Samples in a vacuum oven stand on a removable tray that carries 3 kg at up to 200 °C and is drawn out forward with gloved hands. The chamber is a horizontal cylinder of 225 mm bore, 300 mm deep; on each side the tray slides on a rail whose top is 18 mm below the axis, the two rails' inner edges being 181 mm apart, and a second pair of rails, 20 mm above the first, stops it from tipping. It meets water vapour and is wiped with alcohol, and 200 are needed a year.

Sheet of 304, 1 mm thick, is laser cut, folded up on four sides and electropolished, so it stays clean in water vapour and needs no press tool.

The tray is 220 mm wide, which leaves about 1 mm to the chamber wall on each side and rests 17 mm of flat floor on each rail. The sides are 19 mm high. That puts their edges 1 mm under the upper rails, close enough to keep the tray level for most of its travel. Its length of 260 mm leaves 40 mm free at the front.

The floor has 80 holes of 8 mm, 24 mm apart. The outer rows end almost 3 mm inside the rails, so only plain sheet slides on them.

Counting the floor alone, 30 N over 181 mm gives 30 x 181/8 = 679 Nmm. Across a row of holes 176 mm of flat sheet is left, which sees 679/29.3 = 23 MPa.

The model, in FreeCAD:

```python
"""Upper tray, with z = 0 at the underside of its floor, 18 mm below the chamber's axis."""

from math import cos, radians, sin

import FreeCAD as App
import Part
from FreeCAD import Vector

TRAY_LIP = 19
TRAY_L = 260
TRAY_T = 1
UPPER_TRAY_W = 220
PERFORATION = 8
PERFORATION_PITCH = 24


def lip(length, height, t):
    """A flange bent up at a radius of t from a floor that ends at x = 0."""
    y = -length / 2

    def point(x, z):
        return Vector(x, y, z)

    def bend(r):
        middle = point(r * sin(radians(45)), 2 * t - r * cos(radians(45)))
        return Part.Arc(point(0, 2 * t - r), middle, point(r, 2 * t)).toShape()

    profile = Part.Wire([
        bend(2 * t),
        Part.makeLine(point(2 * t, 2 * t), point(2 * t, height)),
        Part.makeLine(point(2 * t, height), point(t, height)),
        Part.makeLine(point(t, height), point(t, 2 * t)),
        bend(t),
        Part.makeLine(point(0, t), point(0, 0)),
    ])
    return Part.Face(profile).extrude(Vector(0, length, 0))


def pan(w, l, height, t):
    """A floor with four flanges and relieved corners, by its outside sizes."""
    floor = Part.makeBox(w - 4 * t, l - 4 * t, t, Vector(2 * t - w / 2, 2 * t - l / 2, 0))
    sides = []
    for across, along, turn in ((w, l, 0), (l, w, 90)):
        side = lip(along - 4 * t, height, t).translated(Vector(across / 2 - 2 * t, 0, 0))
        for angle in (turn, turn + 180):
            sides.append(side.rotated(Vector(0, 0, 0), Vector(0, 0, 1), angle))
    return floor.multiFuse(sides).removeSplitter()


width = UPPER_TRAY_W

columns = width // PERFORATION_PITCH - 1
rows = TRAY_L // PERFORATION_PITCH
holes = []
for i in range(columns):
    for j in range(rows):
        x = (i - (columns - 1) / 2) * PERFORATION_PITCH
        y = (j - (rows - 1) / 2) * PERFORATION_PITCH
        holes.append(Part.makeCylinder(PERFORATION / 2, TRAY_T + 2, Vector(x, y, -1)))

result = pan(width, TRAY_L, TRAY_LIP, TRAY_T).cut(Part.makeCompound(holes))
Part.show(result)
```
